- Joins the top of a landing leg to the end of a frame rail, and to a cross bar in line with the leg. The same job occurs at all four corners of the frame.
- Datum: the leg's axis, horizontal here, where it crosses the plane of the rail's inner face.
- Leg: 30 mm tube that ends 50 mm inward of that plane, with a level 5.5 mm cross hole 32 mm inward. The cross bar, also 30 mm, starts where the leg ends.
- Rail: a flat face 40 mm high, beginning 25 mm beside the leg's axis. Two M8 screws come through it at axis height, 42 and 72 mm from the axis, and reach 12 mm past the face.
- A deck lies 20 mm above the axis.
- Hard landing: 840 N upward on the leg, 47 mm outboard of the datum.
- Outdoors, wet grass and dust.
- 200 a year.

The leg passes beside the rail, so the part is a sleeve with a tail. It is milled from 6061-T6 in two set-ups and cross-drilled.

The sleeve is 39 mm square, which stays under the deck, with a 30.3 mm bore and 4.35 mm of wall at the thinnest. It is 66 mm long: 50 mm for the leg and 16 mm to hold the cross bar in line. An M5 bolt across it pins the leg.

The tail is 12 mm thick, so the M8 screws find their full 12 mm of thread in it. Because the leg pulls beside them, the nearer screw takes 840 × 72/30 = 2.0 kN. At that hole the tail is about 28 mm high and sees 35 N m, or 22 MPa, so it can taper toward its end. The load's 47 mm offset adds 840 × 0.047 = 39 N m, which the cross bar and the tail share; how the 16 mm seat of the bar bears this is to be tested.

The shape is the same above and below the leg's axis. Turned over, one part fits all four corners.

The part in build123d (millimetres):

```python
"""Leg socket. Origin on the leg's axis at the rail's inner face."""

from math import acos, atan2, cos, degrees, hypot, radians, sin
from build123d import *

X = Vector(1, 0, 0)
Y = Vector(0, 1, 0)
CLEAR = {3: 3.4, 4: 4.5, 5: 5.5, 6: 6.6, 8: 9}
RAIL_H = 40
LEG_D = 30
SOCKET_L, SOCKET_BOLT, SOCKET_TAIL, SOCKET_TAIL_T = 66, 32, (42, 72), 12


def on(point, out):
    """A place on a face: its z points out of the face."""
    return Plane(origin=point, z_dir=out).location


def polar(r, angle):
    return r * cos(radians(angle)), r * sin(radians(angle))


def hole(d, depth, *places):
    with Locations(*places):
        Cylinder(d / 2, depth, align=(Align.CENTER, Align.CENTER, Align.MAX), mode=Mode.SUBTRACT)


def lead_in(d, size, *places):
    with Locations(*places):
        Cone(d / 2, d / 2 + size, size, align=(Align.CENTER, Align.CENTER, Align.MAX), mode=Mode.SUBTRACT)


def outline(points, plane=Plane.XY):
    """A polygon; a third number rounds that corner."""
    with BuildSketch() as sketch:
        with BuildLine():
            Polyline(*[p[:2] for p in points], close=True)
        make_face()
        for x, y, r in (p for p in points if len(p) > 2):
            fillet(sketch.vertices().sort_by_distance((x, y, 0))[0], r)
    face = sketch.sketch.face()
    return plane * (face if face.normal_at().Z > 0 else -face)


def rounded(w, h, r, plane=Plane.XY, at=(0, 0)):
    return outline([(at[0] + a * w / 2, at[1] + b * h / 2, r) for a, b in ((1, 1), (-1, 1), (-1, -1), (1, -1))], plane)


def belt(circles, plane=Plane.XY):
    """The outline that a belt takes round circles (x, y, r), listed anticlockwise."""
    normals = [degrees(atan2(b[1] - a[1], b[0] - a[0]) - acos((a[2] - b[2]) / hypot(b[0] - a[0], b[1] - a[1]))) for a, b in zip(circles, circles[1:] + circles[:1])]
    edges = []
    for k, (circle, following) in enumerate(zip(circles, circles[1:] + circles[:1])):
        rim = lambda c, angle: Vector(c[:2]) + Vector(polar(c[2], angle))
        sweep_angle = (normals[k] - normals[k - 1]) % 360
        if circle[2]:
            edges.append(Edge.make_three_point_arc(*(rim(circle, normals[k - 1] + f * sweep_angle) for f in (0, 0.5, 1))))
        edges.append(Edge.make_line(rim(circle, normals[k]), rim(following, normals[k])))
    return plane * Face(Wire(edges))


def across_x(x):
    """A sketch plane with y across and z up; it is extruded toward +x."""
    return Plane.YZ.offset(x)


half, tail, corner = RAIL_H / 2 - 0.5, SOCKET_TAIL_T, 15
with BuildPart() as part:
    extrude(rounded(2 * half, 2 * half, corner, across_x(-SOCKET_L)), SOCKET_L)
    extrude(belt([(half - corner, half - corner, corner), (half - corner, corner - half, corner), (SOCKET_TAIL[1], 0, 10)], across_x(-tail)), tail)
    hole(LEG_D + 0.3, SOCKET_L, on((0, 0, 0), X))
    lead_in(LEG_D + 0.3, 0.5, on((0, 0, 0), X), on((-SOCKET_L, 0, 0), -X))
    hole(8, tail, *[on((0, y, 0), X) for y in SOCKET_TAIL])
    hole(CLEAR[5], 2 * half, on((-SOCKET_BOLT, half, 0), Y))

result = part.part
```
